This bar slides across a model car and turns both front wheels, with at most ±1° of play on their 8.8 mm levers. Measured from the floor it slides on, the middle of the car and the front axle: it passes through a guide 4.85 to 8.15 mm behind the axle and 3.45 mm high, in a bulkhead 22 mm wide that must stop it at ±4.5 mm, and moves two upright 2 mm steel pins at ±19.4 mm, which wander between 4 and 6.7 mm behind the axle, start 2 mm up, enter levers at 6.7 mm and lean up to 3.2°. A smooth 3.8 mm screw head drives it, 1.5 mm left of the middle, 9.1 to 11.1 mm behind the axle and 3 mm up, rising 1.2 mm at full travel; above the guide a wall ends 7.6 mm behind the axle, and behind it the bulkhead's side walls leave 9.6 mm to each side of the middle. Forces reach 27 N at full lock; 100 a year, indoors.

Play is the hard demand, and printed slots alone can't hold it. I print the bar solid in PETG on its sliding face, then mill the working faces: 2.15 mm slots for the pins and a 3.9 mm fork for the screw head. Together that is 0.25 mm, or ±0.8° at the wheels. That takes a full 3.8 mm head. ISO 4762 lets a smooth M2 head be as small as 3.62 mm, which would make it 0.43 mm, or ±1.4°. So each bar's own screw must be measured first, and its fork milled 0.1 mm wider than the head, 3.9 mm at most. That keeps the play at 0.25 mm; ±1° allows 0.3 mm, which leaves 0.05 mm for the milling of fork and slots. The program takes the measured head as HEAD_D, which stands at the full 3.8 mm.

The slots run lengthwise, because the pins travel on arcs. They bear only on a 1 mm land at the top. Below it they are 0.25 mm wider on each side, so a leaning pin doesn't jam.

The bar is 3 mm wide and 3.2 mm high in the guide. At full lock, 27 N acts 3.8 mm above its middle and 2.2 mm in front of it. Pull and both bendings add up to about 35 MPa, under PETG's yield of roughly 45.

Outside the guide the bar rises to 5.9 mm. Those shoulders meet the bulkhead at 4.5 mm of travel. On the left a fork with equal prongs would then be only 0.05 mm from the side wall, less than printing holds, and might take the knock first. So the left prong is cut back by 0.25 mm on its outside, which leaves it at least 1.35 mm thick and 0.3 mm clear. A web 0.95 mm thick ties the fork's prongs together.

CAD program (FreeCAD, mm):

```python
"""Steering bar. Origin: on its underside, in the plane of the front axle."""

import FreeCAD as App
import Part
from FreeCAD import Vector

SLIDE_GAP = 0.25  # a side, between printed faces that slide or slip in
END_GAP = 0.2  # here the chamfer at the mouths of the pin slots
CAP_SCREWS = {1.6: (0.35, 3, 1.5), 2: (0.4, 3.8, 1.5), 3: (0.5, 5.5, 2.5)}  # ISO 4762: pitch, head, key
FLOOR_LOW = 4.5
NOSE_W = 22
CROSS_WALL_REAR = 7.6
STEER_PIN_Y = 19.4
STEER_PIN_D = 2
BAR_FRONT, BAR_REAR, BAR_TOP = 5, 8, 7.7
BAR_EYE_TOP, BAR_EYE_WALL, BAR_LAND, BAR_RELIEF = 10.4, 1.25, 1, 0.25  # an eye bears only on a land at its top, so that the pin can lean
BAR_SLOT_FRONT, BAR_SLOT_REAR, BAR_SLOT_W = 3.9, 6.9, STEER_PIN_D + 0.15
BAR_STOP = 4.5  # just past full lock the bar's shoulders meet the bulkhead, and take a knock off the servo
HEAD_D = CAP_SCREWS[2][1]  # of the drive screw, at its largest; enter what this bar's own screw measures
FORK_W, FORK_REAR, FORK_TOP, FORK_SLOT_W = 7.1, 10.8, 10.3, HEAD_D + 0.1
FORK_TRIM = 0.25  # off the left prong's outside, so that the shoulder stops the bar before the prong meets the side wall
FORK_WEB = 0.95  # ties the prongs together ahead of the drive screw
SERVO_Y = -1.5
SIDES = (-1, 1)


def block(xs, ys, zs):
    """A box between two values on each axis."""
    return Part.makeBox(*(abs(b - a) for a, b in (xs, ys, zs)), Vector(min(xs), min(ys), min(zs)))


def about(middle, size):
    return middle - size / 2, middle + size / 2


def eye_slot(y, width, top):
    """A round-ended slot along x, from the underside up to top."""
    r = width / 2
    front, rear = BAR_SLOT_FRONT, BAR_SLOT_REAR
    outline = Part.Wire([
        Part.LineSegment(Vector(front, y - r, 0), Vector(rear, y - r, 0)).toShape(),
        Part.Arc(Vector(rear, y - r, 0), Vector(rear + r, y, 0), Vector(rear, y + r, 0)).toShape(),
        Part.LineSegment(Vector(rear, y + r, 0), Vector(front, y + r, 0)).toShape(),
        Part.Arc(Vector(front, y + r, 0), Vector(front - r, y, 0), Vector(front, y - r, 0)).toShape(),
    ])
    return Part.Face(outline).extrude(Vector(0, 0, top))


FORK_FRONT = CROSS_WALL_REAR + SLIDE_GAP

height = BAR_EYE_TOP - FLOOR_LOW
bar = block((BAR_FRONT, BAR_REAR), (-STEER_PIN_Y, STEER_PIN_Y), (0, BAR_TOP - FLOOR_LOW))
parts = [block((FORK_FRONT, FORK_REAR), (SERVO_Y - FORK_W / 2 + FORK_TRIM, SERVO_Y + FORK_W / 2), (0, FORK_TOP - FLOOR_LOW))]
for side in SIDES:  # shoulders
    parts.append(block((BAR_FRONT, BAR_REAR), (side * (NOSE_W / 2 + BAR_STOP), side * STEER_PIN_Y), (0, height)))
for side in SIDES:  # eyes
    parts.append(eye_slot(side * STEER_PIN_Y, BAR_SLOT_W + 2 * BAR_EYE_WALL, height))
bar = bar.multiFuse(parts).removeSplitter()

for width, top in ((BAR_SLOT_W, height), (BAR_SLOT_W + 2 * BAR_RELIEF, height - BAR_LAND)):
    for side in SIDES:
        bar = bar.cut(eye_slot(side * STEER_PIN_Y, width, top))

# mouths of the pin slots
mouths = [
    e for e in bar.Edges
    if all(abs(v.Z - height) < 0.01 and abs(abs(v.Y) - STEER_PIN_Y) < BAR_SLOT_W / 2 + 0.01 for v in e.Vertexes)
]
bar = bar.makeChamfer(END_GAP, mouths)

bar = bar.cut(block((FORK_FRONT + FORK_WEB, FORK_REAR), about(SERVO_Y, FORK_SLOT_W), (0, FORK_TOP)))

result = bar.removeSplitter()
Part.show(result)
```
